In a motor's holding brake, one moving plate is pushed by six springs onto a friction disc (rubbing from 33 to 41 mm diameter) and pulled back 0.2 mm by a magnet. The magnet's face spans 17 to 54 mm, with a coil groove from 28.5 to 40 mm. All on 23.5 mm radius from the shaft's axis stand three fixed 5 mm posts at 0, 120 and 240°, which guide the plate and take its torque; the 5 mm springs, 19° either side of each post; and 5.5 mm screw heads, 3 mm high on the magnet's face, at 45, 165 and 285°. Leads pass at 195° in a channel 11 mm wide from 21.8 mm radius outward, and a 17.9 mm snap ring turns inside the plate. The springs push with 270 N, the disc drags with 2 N m, and the surrounding bore is 57.5 mm. Yearly need: 3,000.

This plate closes a magnetic circuit, so it is of soft S235 steel, and its thickness follows from flux. With a 19 mm bore, which clears the snap ring by 0.55 mm, it covers 354 mm² of the inner pole. At the groove's inner edge, 4.8 mm of thickness gives π × 28.5 × 4.8 = 430 mm², so the plate is no bottleneck.

The rim is 53.6 mm. Closed holes for posts and heads would leave 0.5 mm of metal or none outside them, so they are slots open to the rim: 5.5 mm wide on the posts and 6.6 mm round the heads. The springs press on solid plate between them. The notch for the leads is 0.7 mm larger all round than their channel, so the moving edge stays off the wires.

Laser cutting suits the flat outline. The plate is zinc-plated, then ground on both faces, because a 0.2 mm gap needs flat, bare steel.

The part in FreeCAD (millimetres):

```python
"""Armature."""

from math import hypot
import FreeCAD as App
import Part
from FreeCAD import Vector

LEAD_ANGLE = 195
MOUNT_ANGLE = LEAD_ANGLE - 30
BRAKE_D = 54
BRAKE_CIRCLE_R = 23.5
NOTCH_W = 11
NOTCH_FLOOR = 21.8
NOTCH_R = 2.6
NOTCH_RELIEF = 0.7  # the armature's notch is so much larger, and stays off the leads
ARMATURE_T = 4.8
ARMATURE_BORE = 19
HEAD_NOTCH = 6.6
SPACER_D = 5
SPACER_PLAY = 0.5
SPACER_ANGLE = LEAD_ANGLE - 75

Z = Vector(0, 0, 1)


def upright_edges(shape):
    return [e for e in shape.Edges if e.BoundBox.ZLength > 0.5 * shape.BoundBox.ZLength]


def lead_notch(thickness, relief=0):
    width = NOTCH_W + 2 * relief
    notch = Part.makeBox(width, width, thickness, Vector(NOTCH_FLOOR - relief, -width / 2, 0))
    notch = notch.makeFillet(NOTCH_R, upright_edges(notch))
    return notch.rotated(Vector(), Z, LEAD_ANGLE)


def rim_slot(width, thickness):
    """A slot along +x with a round floor, open to the rim."""
    r = width / 2
    x0, x1 = BRAKE_CIRCLE_R, BRAKE_CIRCLE_R + 6
    floor = Part.Arc(Vector(x0, r, 0), Vector(x0 - r, 0, 0), Vector(x0, -r, 0)).toShape()
    sides = Part.makePolygon([Vector(x0, -r, 0), Vector(x1, -r, 0), Vector(x1, r, 0), Vector(x0, r, 0)])
    return Part.Face(Part.Wire([floor] + sides.Edges)).extrude(Vector(0, 0, thickness))


def brake_plate(thickness, bore, slots, relief=0):
    """A plate with the leads' notch and, for each (width, angle), three slots open to the rim."""
    plate = Part.makeCylinder(BRAKE_D / 2 - 0.2, thickness)
    cutters = [lead_notch(thickness, relief)]
    for width, angle in slots:
        for i in range(3):
            cutters.append(rim_slot(width, thickness).rotated(Vector(), Z, angle + i * 120))
    plate = plate.cut(cutters).removeSplitter().Solids[0]
    corners = [e for e in upright_edges(plate)
               if hypot(e.CenterOfMass.x, e.CenterOfMass.y) > BRAKE_D / 2 - 0.21]
    plate = plate.makeFillet(0.6, corners)
    return plate.cut(Part.makeCylinder(bore / 2, thickness))


armature = brake_plate(
    ARMATURE_T,
    ARMATURE_BORE,
    [(HEAD_NOTCH, MOUNT_ANGLE), (SPACER_D + SPACER_PLAY, SPACER_ANGLE)],
    NOTCH_RELIEF,
)

result = armature
Part.show(result)
```
